Where a belt ends, wrapped packs up to 150 mm wide and 1 kg slide down a ramp into pockets that pass below. I need the guide on the front side of that lane; 20 a year. Packs come at 1.2 m/s and may lie anywhere on the belt.

Datum: the axis of the belt's end roller, the lane's middle, the belt's top; x forward, z up. The belt is 180 mm wide and ends at x = 27. The ramp is 160 wide and runs from x = 30, z = -10 to x = 92, z = -54; it ends against the guide. The lane's roof lies over the guide's top edge, with its underside at z = 68, from x = -100 to 132. The pockets are 174 wide inside, and their rims pass at z = -62.5. The pocket being filled reaches to about x = 220. Wiped-down food hall.

A pack has to be moved from anywhere on 180 mm of belt into a 160 lane without being stopped. The guide is one strip of 3 mm 304, laser-cut with a single bend, which welds straight to roof and ramp.

Its inner face stands 80 mm from the middle, 7 inside the pocket's wall, so a pack can't land on the pocket's side. Upstream the last 120 mm open by 10° to 101 mm, wider than the belt's edge at 90. At 1.2 m/s the pack is pushed sideways at only 0.2 m/s.

Over the belt the lower edge is at z = 2, so flat packs can't slip under. From x = 30, just past the belt's end, the guide drops to z = -57.5, which is 5 mm over the pockets' rims. It runs on to x = 240, past the pocket being filled. The top edge meets the roof at 68.

The model, in build123d:

```python
"""Front guide. The brief's datum lies at x = -1620, y = 0, z = 1060 here, and the front is toward -Y."""

import math
from build123d import *

CUT = Mode.SUBTRACT
AXLE_Z = 820
PULLEY_D = 237
BELT_T = 3
BELT_TOP = AXLE_Z + PULLEY_D / 2 + BELT_T
POCKET_H = 46
SLAT_T = 10
POCKET_TOP = BELT_TOP + SLAT_T + POCKET_H
FEED_TOP = 1060
SKIRT_Z = FEED_TOP + 2  # the guide's lower edge over the belt
LANE_W, LANE_T, LANE_X, LANE_FLARE, LANE_TOP = 160, 3, (-1830, -1380), (120, 10), 1128  # hand-over for packs up to 150 x 100 x 60; length and angle of its mouth
LANE_LOW = POCKET_TOP + 5
RAMP = ((-1590, 1050), (-1528, LANE_LOW + 3))  # from the head roller down to the rear wall of the pocket that is being filled


def tan(degrees):
    return math.tan(math.radians(degrees))


def block(xs, ys, zs, mode=Mode.ADD, radius=0, about=Axis.Z):
    """A box between two values on each axis; radius rounds its edges along one axis."""
    (x0, x1), (y0, y1), (z0, z1) = sorted(xs), sorted(ys), sorted(zs)
    box = Solid.make_box(x1 - x0, y1 - y0, z1 - z0, Plane((x0, y0, z0)))
    add(box.fillet(radius, box.edges().filter_by(about)) if radius else box, mode=mode)


def plate(outline, thickness, plane=Plane.XY, mode=Mode.ADD):
    """Extrudes a polygon along the plane's normal; a third number at a corner is its radius."""
    face = Face(Wire.make_polygon([(p[0], p[1], 0) for p in outline]))
    for x, y, radius in (p for p in outline if len(p) > 2):
        face = face.fillet_2d(radius, [face.vertices().sort_by_distance((x, y, 0))[0]])
    extrude(plane * face, thickness, dir=plane.z_dir, mode=mode)


def flange(root, angle, t, span, outline, radius=None):
    """A bend and its flat on the edge of a sheet. root lies on the sheet's underside where the bend starts, x along the edge and
    y outward; a positive angle folds toward its normal. Gives the plane of the new flat."""
    radius = radius or t
    axis = Axis(root.from_local_coords((0, 0, t + radius if angle > 0 else -radius)), root.x_dir * math.copysign(1, angle))
    if abs(angle) > 0.01:
        edge = Face(Wire.make_polygon([root.from_local_coords(p) for p in ((span[0], 0, 0), (span[1], 0, 0), (span[1], 0, t), (span[0], 0, t))]))
        revolve(edge, axis, abs(angle))
    flat = Plane(axis.position + (root.origin - axis.position).rotate(Axis((0, 0, 0), axis.direction), abs(angle)),
                 root.x_dir, root.z_dir.rotate(Axis((0, 0, 0), axis.direction), abs(angle)))
    plate(outline, t, flat)
    return flat


def setback(angle, t, radius=None):
    """From a bend's sharp corner on the underside back to where the bend starts."""
    return ((radius or t) + (t if angle > 0 else 0)) * tan(abs(angle) / 2)


def fold(section, t, spans, plane=Plane.YZ, radius=None):
    """A folded sheet. Its underside follows the section's points in the plane, with the metal on the left, and runs between
    spans along the plane's normal: one (from, to) for all points, or one for each."""
    spans = spans if isinstance(spans, list) else [spans] * len(section)
    points = [plane.from_local_coords((u, v, 0)) for u, v in section]
    ways = [(b - a).normalized() for a, b in zip(points, points[1:])]
    turns = [0, *(math.degrees(math.atan2(a.cross(b).dot(plane.z_dir), a.dot(b))) for a, b in zip(ways, ways[1:])), 0]
    root = Plane(points[0], plane.z_dir, plane.z_dir.cross(ways[0]))
    for k in range(len(ways)):
        length = (points[k + 1] - points[k]).length - setback(turns[k], t, radius) - setback(turns[k + 1], t, radius)
        (a0, a1), (b0, b1) = spans[k], spans[k + 1]
        flat = flange(root, turns[k], t, spans[k], [(a0, 0), (a1, 0), (b1, length), (b0, length)], radius)
        root = Plane(flat.from_local_coords((0, length, 0)), flat.x_dir, flat.z_dir)


side = -1

(x0, x1), (flare, angle), y = LANE_X, LANE_FLARE, LANE_W / 2
with BuildPart() as guide:
    fold([(x0, side * (y + flare * tan(angle))), (x0 + flare, side * y), (x1, side * y)][::side], LANE_T, (LANE_LOW, LANE_TOP), Plane.XY)
    block((2 * x0, RAMP[0][0]), (-2 * y, 2 * y), (0, SKIRT_Z), CUT, 6, Axis.Y)

result = guide.part
```
